This is the outer shell of a centrifuge's lid, pulled at its handle with up to 50 N and wiped with ethanol; 2,000 a year. Taking the rotor axis and the underside of a separate liner as datum (x right, y rearward, z up, mm), the liner is 3 mm thick, its rim reaches z 5.5, and 3.5 mm screws hold it at (±86,-86), (0,-55) and (±86,72). M4 screws through it carry the lock's striker at (±9,-142) and hinge arms at (±94,95) and (±106,95). A 26 mm sight glass with a 32 mm flange sits at the centre, flange top at z 18. The handle's two 7 mm posts stand at (61.5,-146.5) and (75.5,-146.5), on z 8.5. The case is 238 wide at y -151 and widens 3.1 degrees a side rearward, has a shoulder at z -20.5, and meets the lid's front in a bow of 670 radius leaning 22 degrees, through (0,-162.5,13). The lid swings up 80 degrees about the line y 120, z -27, and its rear must pass the case's deck, which lies at z -13 and ends at y 131.

Everything on the lid hangs from this shell, so its inside is mostly bosses. PC-ABS is tougher than plain ABS where the handle and striker pull, and the V0 grade is flame-retardant. The wall is 2.5 mm.

Six bosses stand on the liner and take M4 inserts, so striker and hinges clamp through the liner into the shell. Five slimmer ones take the liner's tapping screws. A collar round the centre bears on the top of the glass's flange, and the crown there is level with the glass's top face.

The sides are flush with the case, and the skirt ends 2.5 mm above its shoulder, so the lid can be pressed past shut until the lock snaps in. The front follows the bow with a 1 mm gap. The crown's rear edge and both its side edges are rounded at 2 mm, because hands press and wipe there and would otherwise meet a sharp edge.

The handle pulls on the front lip. A low wall 2 mm thick runs under that lip, and two gussets 11 mm wide, at x 48 and 89, stiffen it under the handle's two ends.

The part in CadQuery (millimetres):

```python
"""Lid. Heights count from 213 mm below the liner's underside; x and y are the brief's."""

import math
import cadquery as cq

WALL = 3
RIDGE = 226
HALF, HALF_Y = 119, -151  # half the width at the lid's front corners
TAPER, DRAFT = 3.1, 0.5  # the sides spread to the rear and downward
BOW_Y, BOW_R, BOW_LEAN = -162.5, 670, 22  # bowed joint between brow and lid
LID_WALL, LID_GAP, SKIRT, SKIRT_RELIEF = 2.5, 1, 195, 201
CROWN = [(-170, 225.7), (-110, 228), (-59, 231), (0, 235.5), (35, 239), (70, 240.5), (95, 239), (112, 235.5), (135, 227)]  # y, z
LID_BACK, LID_BACK_LEAN = 131, 11
LINER, LINER_RIM = 213, 218.5
LID_FRONT, LID_FRONT_WALL, GUSSETS, GUSSET_W = BOW_Y + 4.3, 2, (48, 89), 11  # a low wall under the front lip, with two gussets below the tab
LID_SCREWS, BOSS = [(-86, -86), (86, -86), (0, -55), (-86, 72), (86, 72)], 8
GLASS_D = 26
GLASS_SEAT = 231
TAB_AT = (68.5, -160, 212)
TAB_SEAT = 221.5
TAB_SCREWS = [(TAB_AT[0] + x, -146.5) for x in (-7, 7)]
HINGE_X = 100
ARM_Y = 95
ARM_SCREWS = (-6, 6)
LOCK_Y = -142
STRIKER_SCREWS = [(-9, LOCK_Y), (9, LOCK_Y)]


def sin(degrees): return math.sin(math.radians(degrees))


def cos(degrees): return math.cos(math.radians(degrees))


def tan(degrees): return math.tan(math.radians(degrees))


def half_width(y, z): return HALF + (y - HALF_Y) * tan(TAPER) + (RIDGE - z) * tan(DRAFT)


def crown(y):
    """Height of the crown at y, found by bisection along its spline."""
    spline = cq.Edge.makeSpline([cq.Vector(*p) for p in CROWN])
    low, high = 0.0, 1.0
    for _ in range(40):
        middle = (low + high) / 2
        if spline.positionAt(middle).x < y:
            low = middle
        else:
            high = middle
    return spline.positionAt((low + high) / 2).y


LID_INSERTS = STRIKER_SCREWS + [(s * HINGE_X + x, ARM_Y) for s in (-1, 1) for x in ARM_SCREWS]
WELLS = [(x, y, round(crown(y) - LID_WALL - BOSS, 1)) for x, y in LID_SCREWS]


def stand(solid, points):
    """Copies of a solid, one on each point."""
    return cq.Workplane("XY").pushPoints(points).eachpoint(lambda loc: solid.moved(loc))


def flanks(inset, low, high):
    """A slab between the housing's two sides."""
    def outline(z):
        return [(s * (half_width(y, z) - inset), y) for s, y in ((-1, -200), (1, -200), (1, 200), (-1, 200))]

    return (
        cq.Workplane("XY", origin=(0, 0, low))
        .polyline(outline(low)).close()
        .workplane(offset=high - low)
        .polyline(outline(high)).close()
        .loft(ruled=True)
    )


def bow(inset):
    """All that lies behind the brow."""
    return (
        cq.Workplane("XY")
        .center(0, BOW_R)
        .circle(BOW_R - inset)
        .extrude(250, both=True)
        .rotate((0, 0, 0), (1, 0, 0), BOW_LEAN)
        .translate((0, BOW_Y, RIDGE))
    )


def lid_body(inset):
    back = cq.Plane(
        origin=(0, LID_BACK - inset, SKIRT_RELIEF),
        xDir=(1, 0, 0),
        normal=(0, -cos(LID_BACK_LEAN), -sin(LID_BACK_LEAN)),
    )
    return (
        cq.Workplane("YZ")
        .spline([(y, z - inset) for y, z in CROWN])
        .lineTo(CROWN[-1][0], SKIRT - 2)
        .lineTo(CROWN[0][0], SKIRT - 2)
        .close()
        .extrude(150, both=True)
        .intersect(flanks(inset, SKIRT - 5, 250))
        .intersect(cq.Workplane(back).rect(1000, 1000).extrude(1000))
    )


def under_skirt():
    return (
        cq.Workplane("YZ")
        .polyline([(-300, 150), (300, 150), (300, SKIRT_RELIEF + 4), (127, SKIRT_RELIEF + 4), (125, SKIRT_RELIEF), (104, SKIRT_RELIEF), (99, SKIRT), (-300, SKIRT)])
        .close()
        .extrude(200, both=True)
    )


r = BOW_R * cos(BOW_LEAN)
wall_at = [(0, LID_FRONT + r, LINER_RIM + 0.5)]
# the low front wall
front_wall = (
    cq.Workplane("XY", origin=(0, 0, LINER_RIM + 0.5))
    .pushPoints([(x, BOW_Y) for x in GUSSETS])
    .box(GUSSET_W, 30, 20, centered=(True, True, False))
    .union(stand(cq.Solid.makeCone(r, r + 0.4, 20), wall_at))
    .cut(stand(cq.Solid.makeCone(r - LID_FRONT_WALL, r - LID_FRONT_WALL - 0.4, 20), wall_at))
)
room = lid_body(LID_WALL).cut(front_wall)

bosses = (
    cq.Workplane("XY")
    .union(stand(cq.Solid.makeCone(3.5, 3.7, BOSS + 4), WELLS))
    # striker and hinges are screwed through the liner into these
    .union(stand(cq.Solid.makeCone(4.5, 5, 25), [(*at, LINER + WALL) for at in LID_INSERTS]))
    .union(stand(cq.Solid.makeCone(GLASS_D / 2 + 2.3, GLASS_D / 2 + 2.5, 8), [(0, 0, GLASS_SEAT)]))
    .union(stand(cq.Solid.makeCone(5.4, 5.6, 8), [(*at, TAB_SEAT - 2) for at in TAB_SCREWS]))
    .intersect(lid_body(LID_WALL / 2))
)

lid = (
    lid_body(0)
    # the rear edge and both sides
    .faces(">Z").edges("not <Y").fillet(2)
    .intersect(bow(LID_GAP))
    .cut(room)
    .cut(under_skirt())
    .union(bosses)
    .cut(stand(cq.Solid.makeCylinder(1.4, BOSS + 0.5), WELLS))
)
for x, y in LID_INSERTS:
    at = [(x, y, LINER + WALL)]
    lid = (
        lid
        .cut(stand(cq.Solid.makeCylinder(2.5, 6.5), at))
        .cut(stand(cq.Solid.makeCone(2.4, 2, round(crown(y)) - LID_WALL - LINER - WALL), at))
    )
lid = (
    lid
    .cut(stand(cq.Solid.makeCone(GLASS_D / 2 + 0.1, GLASS_D / 2 + 0.25, 8), [(0, 0, GLASS_SEAT)]))
    .cut(stand(cq.Solid.makeCone(3.6, 3.75, 8), [(*at, TAB_SEAT) for at in TAB_SCREWS]))
    .cut(stand(cq.Solid.makeCylinder(1.9, 5), [(*at, TAB_SEAT - 2.5) for at in TAB_SCREWS]))
)

result = lid
```
